Close the outer side of a strain wave reducer in a robot's wrist, and carry the end of its input shaft. Heights are from the outer face of the reducer's toothed ring.

The ring is 70 mm across with a bore of 50.8 mm. It lies in a 70 mm housing bore that continues to 5.2 mm. Twelve M3 screws of class 12.9 on a 62 mm circle pass through your part and the ring into the housing, and must hold 74 N m by friction. An O-ring, 55 mm bore and 1 mm cord, seals the ring's face.

The shaft's bearing, 19 mm outside, sits from 1.2 to 6.2 mm and pushes outward with 74 N. Beyond it goes a lip seal of 13 x 19 x 3 mm. A belt pulley turns from 10.5 mm upward, and its belt leaves toward -x. Used grease has to come out through an M8 x 1 plug.

Everything here is concentric, so the cap is turned from 6061. Pilot and bearing seat are cut in one chucking, which keeps the shaft in line with the reducer.

A 69.96 mm rim enters the housing bore and centres the cap. Twelve screws clamp cap and ring together: 12 x 3.2 kN x 0.15 x 31 mm = 179 N m, over twice what is asked. Their heads are sunk below the face.

The middle has a 19 mm seat from each side, one for the bearing and one for the seal, with a ledge 0.8 mm thick between them. The ledge takes the shaft's thrust: 74 N over π x 19 x 0.8 mm² is 1.5 MPa. A small hub round the seal ends at 10 mm, 0.5 mm below the pulley.

The O-ring lies in a recess 0.75 mm deep, which squeezes its cord by a quarter. The grease outlet is at x = +20, away from the belt.

The part in FreeCAD (millimetres):

```python
"""Bend cap. z runs outward from the wrist's centre; the ring's outer face, where the brief's heights start, lies at z = 52.8."""

import math
import FreeCAD as App
import Part
from FreeCAD import Vector

LEAD_IN = 0.5  # chamfer on turned edges and the mouths of seats
SMALL_LEAD = 0.2  # chamfer on corners with less room
SLIP = 0.04  # a pilot is this much under its bore


def polar(radius, angle, centre=(0, 0)):
    return centre[0] + radius * math.cos(math.radians(angle)), centre[1] + radius * math.sin(math.radians(angle))


def ring(pcd, count, start=0, centre=(0, 0)):
    return [polar(pcd / 2, start + k * 360 / count, centre) for k in range(count)]


def half_section(points):
    """The face of (radius, z) points, for revolving about z."""
    corners = [Vector(r, 0, z) for r, z in points]
    return Part.Face(Part.makePolygon(corners + corners[:1]))


def drill(level, spots, d, depth):
    """Round holes that run down from level."""
    return [Part.makeCylinder(d / 2, depth + 0.1, Vector(u, v, level - depth)) for u, v in spots]


SPLINE_TOP = 52.8
SPLINE_D = 70
SPLINE_RING = ring(62, 12, 15)
SPLINE_SEAL = (55, 1)  # the O-ring at each face of the circular spline: bore, cord
PULLEY_SEAT = 59  # outer face of the bearing behind each driven pulley
BELT_SEAL = (13, 19, 3)  # a lip seal between each belt and its grease room: shaft, outside, width
BELT_SEAL_AT = PULLEY_SEAT + 0.8
SPLINE_GLAND = (SPLINE_SEAL[0] + 2.2 * SPLINE_SEAL[1], 0.75 * SPLINE_SEAL[1])  # diameter, depth
BELT_SEAL_TOP = BELT_SEAL_AT + BELT_SEAL[2]

CAP_TOP = PULLEY_SEAT + 1
GLAND_FLOOR = SPLINE_TOP + SPLINE_GLAND[1]
rim = (SPLINE_D - SLIP) / 2
collar = 26 / 2
seal = BELT_SEAL[1] / 2
lip = 16.5 / 2
bore = 19 / 2
gland = SPLINE_GLAND[0] / 2

# The half section, anticlockwise, with a lead-in on every outer corner
BEND_CAP = [
    (rim - LEAD_IN, SPLINE_TOP), (rim, SPLINE_TOP + LEAD_IN),
    (rim, CAP_TOP - LEAD_IN), (rim - LEAD_IN, CAP_TOP),
    (collar, CAP_TOP),
    (collar, BELT_SEAL_TOP - LEAD_IN), (collar - LEAD_IN, BELT_SEAL_TOP),
    (seal + LEAD_IN, BELT_SEAL_TOP), (seal, BELT_SEAL_TOP - LEAD_IN),
    (seal, BELT_SEAL_AT),
    (lip + SMALL_LEAD, BELT_SEAL_AT), (lip, BELT_SEAL_AT - SMALL_LEAD),
    (lip, PULLEY_SEAT + SMALL_LEAD), (lip + SMALL_LEAD, PULLEY_SEAT),
    (bore, PULLEY_SEAT),
    (bore, GLAND_FLOOR + LEAD_IN), (bore + LEAD_IN, GLAND_FLOOR),
    (gland, GLAND_FLOOR),
    (gland, SPLINE_TOP + SMALL_LEAD), (gland + SMALL_LEAD, SPLINE_TOP),
]

# Screw holes with their counterbores
BEND_CAP_HOLES = drill(CAP_TOP, SPLINE_RING, 3.5, 8)
BEND_CAP_SINKS = drill(CAP_TOP, SPLINE_RING, 6, 3.3)
# Threads are plain, at the major diameter
BEND_OUTLET = drill(CAP_TOP, [(20, 0)], 8, 9)

cap = half_section(BEND_CAP).revolve(Vector(0, 0, 0), Vector(0, 0, 1), 360)
result = cap.cut(BEND_CAP_SINKS).cut(BEND_CAP_HOLES + BEND_OUTLET)
Part.show(result)
```
